Under a drone hangs a tray with its battery and payload, carried by four landing struts. This piece joins one strut to the tray. A mirrored partner sits on the next strut, 128 mm away along the skid.

Datum: a point on the strut's axis. The strut leans inboard by 20° as it rises.

1. Strut: 20 mm tube, with a 3.2 mm cross hole 9.5 mm below the datum along the strut, parallel to the skid.
2. Tie bar: 14 mm tube toward the partner, its axis 3 mm above the datum along the strut. It ends 12.5 mm from the strut's axis.
3. Tray: level, 4 mm thick, its top 12 mm below the datum. Its 4.5 mm hole is 20 mm inboard, and its edge 13.3 mm, so the strut and what sits on it pass outside the tray.
4. The tray's screws are driven from below with one hand.
5. Load: 130 N down at the tray's hole, in a full-thrust climb.
6. Outdoors; 3,000 a year.

Three directions meet here: a leaning strut, a level tray and a bar along the skid. A moulding in glass-filled nylon takes them all in one piece.

A ring 28 mm long, bored 20.1 mm, slides on the strut. An M3 bolt through the strut's cross hole carries the load, so nothing depends on friction: 122 N along the strut on two walls of 2.45 mm is about 8 MPa.

The foot is tilted by 20° against the ring to lie flat on the tray, and joins the ring over its full 12 mm width. A pocket above its 3 mm floor traps an M4 locknut, pushed in from the partner's side, so the tray's screw needs no second spanner.

The bar enters a socket 9.5 mm deep and is caught between the two partners without a fastener. Ring and holes are cut to size after moulding.

CAD program (build123d, mm):

```python
"""Right tray clamp. The origin is the brief's datum; z points up along the strut, 20 degrees off the vertical, x outboard and y along the skid. The partner lies toward -y."""

import math
from build123d import *

DRAFT = 1
FINE_DRAFT = 0.6  # the foot and the cores
SPLAY = 20
STRUT_D = 20
SLIDE_FIT = 0.1
MOUNT_R = 13
TRAY_CLAMP_L = 28
TRAY_CLAMP_NUB = 14
TRAY_BOLT_Z = -9.5
GEAR_BOLT_HOLE, GEAR_BOLT_SEAT = 3.2, 12.5  # an M3 x 30 bolt with a locknut crosses the ring and the strut
BAR_D = 14
BAR_END = 12.5
BAR_BOSS = 22
BAR_UP = 3
FOOT_IN, FOOT_DOWN = 20, 12  # the tray's screw, from the middle of its clamp
FOOT_W, FOOT_H, FOOT_FLOOR = 12, 15, 3
FOOT_TRAP, FOOT_CORES = (7.3, 9.2), [((7.5, 4.8), 3), ((6.3, 10.5), 2.2)]


def lean(height, draft=FINE_DRAFT):
    """How far a drafted wall leans over its height."""
    return abs(height) * math.tan(math.radians(draft))


FOOT = (Align.CENTER, Align.CENTER, Align.MIN)
ALONG_X, ALONG_Y = (0, 90, 0), (90, 0, 0)


def half_section(*points):
    """A closed outline in the XZ plane, to be revolved: (r, z) about Z, or (x, r) about X."""
    with BuildSketch(Plane.XZ) as section:
        Polygon(*points, align=None)
    return section.sketch


def drafted(sketch, z0, z1, draft=DRAFT):
    """A plan at height z0, carried to z1 with its walls leaning in."""
    solids = []
    for face in sketch.faces():
        solid = Solid.extrude_taper(face if face.normal_at().Z > 0 else -face, (0, 0, abs(z1 - z0)), draft)
        solids.append(Pos(0, 0, z0) * (solid if z1 > z0 else solid.mirror(Plane.XY)))
    return solids


def peg(diameter, z0, z1, draft=FINE_DRAFT):
    """A drafted round boss or core pin on the z axis, with that diameter at its tip, z1."""
    with BuildPart() as pin:
        revolve(half_section((0, z0), (diameter / 2 + lean(z1 - z0, draft), z0), (diameter / 2, z1), (0, z1)), Axis.Z)
    return pin.part


def pad(length, width, radius=0):
    """A rectangular plan about the origin."""
    with BuildSketch() as plan:
        RectangleRounded(length, width, radius) if radius else Rectangle(length, width)
    return plan.sketch


LEVEL = Rot(0, SPLAY, 0)  # the floor's directions, seen from a strut
ACROSS = Rot(*ALONG_Y)  # lays a plan into the XZ plane


def bolt_seats(height):
    """Flats for the head and the nut of a cross bolt along y."""
    return [Pos(0, 0, height) * ACROSS * peg(6.8, side * (MOUNT_R + 1), side * GEAR_BOLT_SEAT, 2) for side in (-1, 1)]


TRAY_FOOT = LEVEL * Pos(-FOOT_IN, 0, -FOOT_DOWN)


def make_left_tray_clamp(machined=True):
    """A ring on the strut, with a socket toward +y for the tray bar and a foot, joined to it over its whole width, that traps the tray's nut."""
    bar, bolt, foot = Pos(0, 0, BAR_UP) * ACROSS, Pos(0, 0, TRAY_BOLT_Z) * ACROSS, TRAY_FOOT * ACROSS
    with BuildSketch() as ear:
        Polygon((-6, 0), (FOOT_IN - 6.5, 0), (6.5, FOOT_H + 3), (-6, FOOT_H - 1), align=None)
        fillet(ear.vertices().group_by(Axis.X)[0].sort_by(Axis.Y)[-1], 5)
    with BuildPart() as clamp:
        Cylinder(MOUNT_R, TRAY_CLAMP_L)
        add([bar * peg(BAR_D + 3.4, 0, -BAR_BOSS, DRAFT), Rot(*ALONG_X) * peg(6, 0, TRAY_CLAMP_NUB, 5)])
        add([foot * half for side in (-1, 1) for half in drafted(ear.sketch, 0, side * FOOT_W / 2, FINE_DRAFT)])
        add([foot * Pos(*p) * peg(d, side * FOOT_W / 2, side * 1.2) for p, d in FOOT_CORES for side in (-1, 1)], mode=Mode.SUBTRACT)
        add([peg(STRUT_D - 0.9, -TRAY_CLAMP_L, TRAY_CLAMP_L, 0.52), bar * peg(BAR_D + SLIDE_FIT, -BAR_BOSS, -BAR_END)], mode=Mode.SUBTRACT)
        add(foot * Pos(0, FOOT_FLOOR + FOOT_TRAP[1] / 2 - 0.1) * drafted(pad(*FOOT_TRAP), -FOOT_W / 2, 4.1, FINE_DRAFT)[0], mode=Mode.SUBTRACT)
        add(bolt_seats(TRAY_BOLT_Z), mode=Mode.SUBTRACT)
        if machined:
            Cylinder((STRUT_D + SLIDE_FIT) / 2, 2 * TRAY_CLAMP_L, mode=Mode.SUBTRACT)
            with Locations(bolt):
                Cylinder(GEAR_BOLT_HOLE / 2, 2 * MOUNT_R, mode=Mode.SUBTRACT)
            with Locations(TRAY_FOOT):
                Cylinder(4.2 / 2, FOOT_FLOOR + 1, align=FOOT, mode=Mode.SUBTRACT)
    return clamp.part


machined = True

with BuildPart() as clamp:
    add(make_left_tray_clamp(machined))
    mirror(about=Plane.XZ, mode=Mode.REPLACE)

result = clamp.part
```
